- The sliding surface in front of a tray bay. Operators rest a plastic tray on it, then push it in.
- Tray: 370 wide, 404 deep, 15 kg full, with a 2 mm bevel round its underside.
- Datum: the cabinet's front plane, the bay's centreline and the top of the tray plate inside, which starts at that plane and is 464 mm wide. The two surfaces must be level.
- Side housings leave 640 mm between them and end 230 mm in front of the cabinet.
- Two cross bars carry it, centred 35 and 155 mm out, 15 mm thick and 28 mm high. Each end has an M6 thread 19 mm below the bar's top. Their length and level follow the apron.
- It comes off for cleaning; cell electrolyte may drip on it.
- 20 a year.

A tray that waits here must not tip. With its rear edge at the cabinet, its centre is 202 mm out, so the apron uses the full 230 mm. Its flat top ends 4 mm short of that, at the front bend, which keeps 24 mm in hand.

Polished 304 stainless lets plastic slide and stands up to wiping and drips. The sheet is 2 mm, laser cut and folded down on three sides. The fourth edge stays flat and ends 0.5 mm from the tray plate, so there is no groove to catch a tray. That edge overhangs the inner bar by 27 mm. The sheet only lies on the bar; taken as held down at the front lip alone, 201 mm further out, it bends 0.17 mm at the edge under 150 N spread over the tray's width. The tray's bevel rides over that.

The width of 466 mm is within 2 mm of the tray plate's and leaves 87 mm on each side for a hand on the fixings.

The 31 mm lips hide the bars, whose undersides are 30 mm down. They have 6.6 mm holes 21 mm below the top, in line with the bars' threads.

CAD program (build123d, mm):

```python
"""Apron. Top face on z = 0 and lips up, as it is folded; it is turned over to be fitted. The cabinet's front plane is y = -350, and the apron reaches out from it toward -y."""

from build123d import *

CLEAR = {3: 3.4, 4: 4.5, 5: 5.5, 6: 6.6, 8: 9}  # clearance holes
CAB_Y = 350
FRAME_Z1 = 843
DECK_T = 12
DECK_Z = FRAME_Z1 + DECK_T
PLATE_T = 8
WORK_Z = DECK_Z + PLATE_T
NOSE_Y = -580
APRON_T, APRON_X, APRON_LIP = 2, 233, 31
BAR_H = 28
BAR_Y = (-505, -385)
BAR_END_HOLE = 9
BAR_Z = WORK_Z - APRON_T - BAR_H
X, Y, Z = Vector(1, 0, 0), Vector(0, 1, 0), Vector(0, 0, 1)
STANDING = (Align.CENTER, Align.CENTER, Align.MIN)
CUT = Mode.SUBTRACT


def facing(point, way, along=None):
    """A place at the point, with its z along the way."""
    way = Vector(way)
    return Location(Plane(origin=point, x_dir=along or (Y if abs(way.X) > 0.9 else X), z_dir=way))


def block(x0, x1, y0, y1, z0, z1, mode=Mode.ADD):
    with Locations(((x0 + x1) / 2, (y0 + y1) / 2, (z0 + z1) / 2)):
        Box(abs(x1 - x0), abs(y1 - y0), abs(z1 - z0), mode=mode)


def rods(d, points, way, length, mode=Mode.ADD):
    with Locations(*[facing(p, way) for p in points]):
        Cylinder(d / 2, length, align=STANDING, mode=mode)


def holes(d, points, way, depth):
    rods(d, points, way, depth, CUT)


def flange(a, b, out, way, t, leg, lap=0.0):
    """A right-angle bend of inside radius t on the sheet's edge a to b, taken on its outer face. The leg is measured outside, and reaches past both ends by the lap; on this part that is 0, and the two front corners stay open."""
    a, b = Vector(a), Vector(b)
    along = (b - a).normalized()
    with BuildSketch(Plane(origin=a + way * 2 * t, x_dir=out, z_dir=out.cross(way))) as bend:
        Circle(2 * t)
        Circle(t, mode=CUT)
        Rectangle(2 * t, 2 * t, align=(Align.MIN, Align.MAX), mode=Mode.INTERSECT)
    extrude(bend.sketch, (b - a).length, dir=along)
    p, q = a - along * lap + out * t + way * 2 * t, b + along * lap + out * 2 * t + way * leg
    block(p.X, q.X, p.Y, q.Y, p.Z, q.Z)


def pan(x0, x1, y0, y1, t, rim, ear=0.0, sides="WESN"):
    """A sheet on z = 0 with its rims folded up, by its outside sizes. With an ear, the rims stop that far from the corners."""
    a, b, c, d = x0 + 2 * t * ("W" in sides), x1 - 2 * t * ("E" in sides), y0 + 2 * t * ("S" in sides), y1 - 2 * t * ("N" in sides)
    block(a, b, c, d, 0, t)
    short, lap = (ear - 2 * t, 0) if ear else (0, (t - 0.3) * (len(sides) == 4))
    edges = {"W": ((a, c + short), (a, d - short), -X), "E": ((b, c + short), (b, d - short), X), "S": ((a + short, c), (b - short, c), -Y), "N": ((a + short, d), (b - short, d), Y)}
    for side in sides:
        flange(*edges[side], Z, t, rim, lap)


with BuildPart() as apron:
    pan(-APRON_X, APRON_X, NOSE_Y, -CAB_Y - 0.5, APRON_T, APRON_LIP, sides="WES")
    holes(CLEAR[6], [(-APRON_X, y, WORK_Z - BAR_Z - BAR_END_HOLE) for y in BAR_Y], X, 2 * APRON_X)

result = apron.part
```
